- Where a hoist trolley reaches the end of its girder, this part meets the rubber buffer. It also stiffens the end of the trolley's side plate.
- Datum: the girder's centreline and its flange's running face. The flange's edge is 250 mm out.
- Buffer: Ø125, centred 240 out and 82 up. The trolley of about 1.2 t arrives at 0.33 m/s: ½ × 1,200 × 0.33² = 65 J, shared by two buffers.
- Side plate: 30 thick, from 282 to 312 out, and from 180 below to 175 above the running face. The part sits on its end.
- A window for a guide roller, from 76 below to 56 above, leaves only 32.5 mm of that plate beside its end.
- A wheel loads the side plate with 24 kN (estimate), 70 mm inboard of its middle, which bends it sideways.
- One at each end of the side plate, 600 a year.

The roller's window weakens the side plate just where the wheel's moment of 24,000 × 70 = 1.7 kN m has to pass. A plate across its end can be both striker and flange, so one laser-cut piece of 15 mm S355 does both jobs.

Beside most of the window it reaches 100 mm outward from the side plate's inner face. Even if it took the whole moment alone, the stress would be 1.7 × 10⁶/(15 × 100²/6) = 68 N/mm². Above and below, where the side plate is whole again, it tapers to 45 mm.

At the top a nose, 130 mm high, turns inward over the girder's flange to 222 mm from the centreline. That puts the buffer's centre 18 mm inside its edge. The nose stays 17 mm above the running face. A 20 mm radius rounds the inner corner under it, which would otherwise be a notch. The plate is symmetrical through its thickness, so the same piece fits both ends.

The part in OpenSCAD (millimetres):

```openscad
// Striker plate. x runs from the girder's centreline, outward negative; y is the height above the crane's runway rail, so the flange's running face is at y = 370.

$fn = 180;

STOP_H = 452;
NEAR_PLATE_T = 15;
SIDE_X = 282;
SIDE_T = 30;
SIDE_FOOT_H = 190;
SIDE_OUT_X = SIDE_X + SIDE_T;
SUPPORT_H = 245;
STRIKER_NOSE = [-222, 130];  // the nose's x and height
STRIKER_FLANGE_W = 100;

function unit(v) = v / norm(v);

// The arc of radius r that rounds corner p between its neighbours a and b.
function corner_arc(a, p, b, r) =
    let (
        u = unit(a - p),
        v = unit(b - p),
        half = acos(u * v) / 2,
        centre = p + unit(u + v) * r / sin(half),
        from = p + u * r / tan(half) - centre,
        start = atan2(from.y, from.x),
        sweep = sign(cross(v, u)) * (180 - 2 * half),
        steps = ceil($fn * abs(sweep) / 360)
    )
    [for (i = [0:steps]) centre + r * [cos(start + sweep * i / steps), sin(start + sweep * i / steps)]];

// A polygon; a third number rounds that corner.
module outline(points) {
    n = len(points);
    xy = [for (p = points) [p.x, p.y]];
    polygon([
        for (i = [0:n - 1])
            each len(points[i]) == 3
                ? corner_arc(xy[(i + n - 1) % n], xy[i], xy[(i + 1) % n], points[i][2])
                : [xy[i]]
    ]);
}

// its nose meets the buffer; below, it is the flange that takes the wheel's moment past the roller's window
nose = STRIKER_NOSE[0];
height = STRIKER_NOSE[1];
back = -SIDE_X - STRIKER_FLANGE_W;
foot = SIDE_FOOT_H;
top = STOP_H + height / 2;
chin = STOP_H - height / 2;

linear_extrude(NEAR_PLATE_T)
    outline([
        [nose, top, 5],
        [-SIDE_OUT_X - 15, top, 15],
        [back, chin, 100],
        [back, SUPPORT_H + 20, 60],
        [-SIDE_OUT_X - 15, foot, 15],
        [-SIDE_X, foot],
        [-SIDE_X, chin, 20],
        [nose, chin, 5]
    ]);
```
